This sliding sheet is the middle one of three that keep a slot shut under a wafer while a 22 mm spindle neck travels along it. Measured from the neck's axis and the top face of the shield below (76 wide, 120 long, 2 thick, fixed to the neck), two tracks offer ledges 1 mm up, 100 mm apart inside, between side walls 108 apart and end walls 168 apart, and the next sheet lies 2.5 mm up with a 46 x 106 mm window and end lips 202 mm apart inside. The neck moves 10 mm each way across the leaf and 20 along it before the shield must push it, and the leaf after 20 more pushes the next sheet; it slides 40 mm each way about a point 3 mm off the tracks' middle, every opening stays overlapped by 5 mm, the air is clean and dry, and 300 are needed a year.

I take 1 mm stainless 304, laser-cut with two bends. It fits the 2.5 mm space with 0.5 mm above it, and weighs only about 1 N.

- **Length:** 162 mm outside puts the lips' inner faces 160 apart, 20 mm beyond each end of the shield. Their outer faces stop 20 mm short of the next sheet's lips.
- **Lips:** they hang 5 mm below the sheet, past the shield's full thickness.
- **Window:** 46 x 66 mm with 13 mm corners keeps 2 mm round the neck everywhere, corners included, or 1.5 when the leaf lies against one side wall. The shield still overlaps it by 7 mm at the ends. At the sides it is 38 - 10 - 23 = 5 mm with the leaf centred, but the 0.5 mm side play leaves 4.5, which misses the 5 mm. The shield must become 77.5 mm wide: that leaves 5.25 mm, and still clears the ledges by 1.25.
- **Ears:** only the middle widens to 107 mm to ride on the ledges, with 0.5 mm play a side. At 77 mm long they stop 2.5 mm short of the nearer end wall.

CAD program (CadQuery, mm):

```python
"""Lower leaf. z = 0 is the sheet's underside, which rides on the ledges 1 mm above the shield's top face."""

import cadquery as cq

Y_TRAVEL, X_TRAVEL = 60, 10  # how far the neck runs, each way, along the slot and across it
OVERRUN = 2
NECK_D = 22
SHIELD = (76, 120)
SLOT_R = NECK_D / 2 + OVERRUN
SLOT_W = 2 * (SLOT_R + X_TRAVEL)
LEAF_T = 1
LEAF_LIP = 6
LEAF_R = 2
LEAF_SLIP = Y_TRAVEL / 3  # how far each sheet runs, each way, before it takes the next along
LEAF_LS = [SHIELD[1] + 2 * n * (LEAF_SLIP + LEAF_T) for n in (1, 2)]
LEAF_WINDOWS = [(SLOT_W, 2 * (SLOT_R + n * LEAF_SLIP)) for n in (1, 2)]
LEAF_EARS = ((107, 77), (115, 117))


def pad(size, radius):
    """A sheet-thick rectangle with rounded corners, standing on z = 0."""
    return (
        cq.Workplane("XY")
        .box(size[0], size[1], LEAF_T, centered=(True, True, False))
        .edges("|Z")
        .fillet(radius)
    )


def arch(length, top, radius):
    """A block from the lips' lower edge up to top, its upper end edges rounded."""
    bottom = LEAF_T - LEAF_LIP
    return (
        cq.Workplane("XY", origin=(0, 0, bottom))
        .box(wide, length, top - bottom, centered=(True, True, False))
        .edges("|X and >Z")
        .fillet(radius)
    )


k = 0

wide = SHIELD[0]

# The sheet is bent square at both ends, at an inside radius of LEAF_T
sheet = arch(LEAF_LS[k], LEAF_T, 2 * LEAF_T).cut(arch(LEAF_LS[k] - 2 * LEAF_T, 0, LEAF_T))

leaf = (
    pad(LEAF_EARS[k], LEAF_R)
    .union(sheet)
    .cut(pad(LEAF_WINDOWS[k], SLOT_R))
)

result = leaf
```
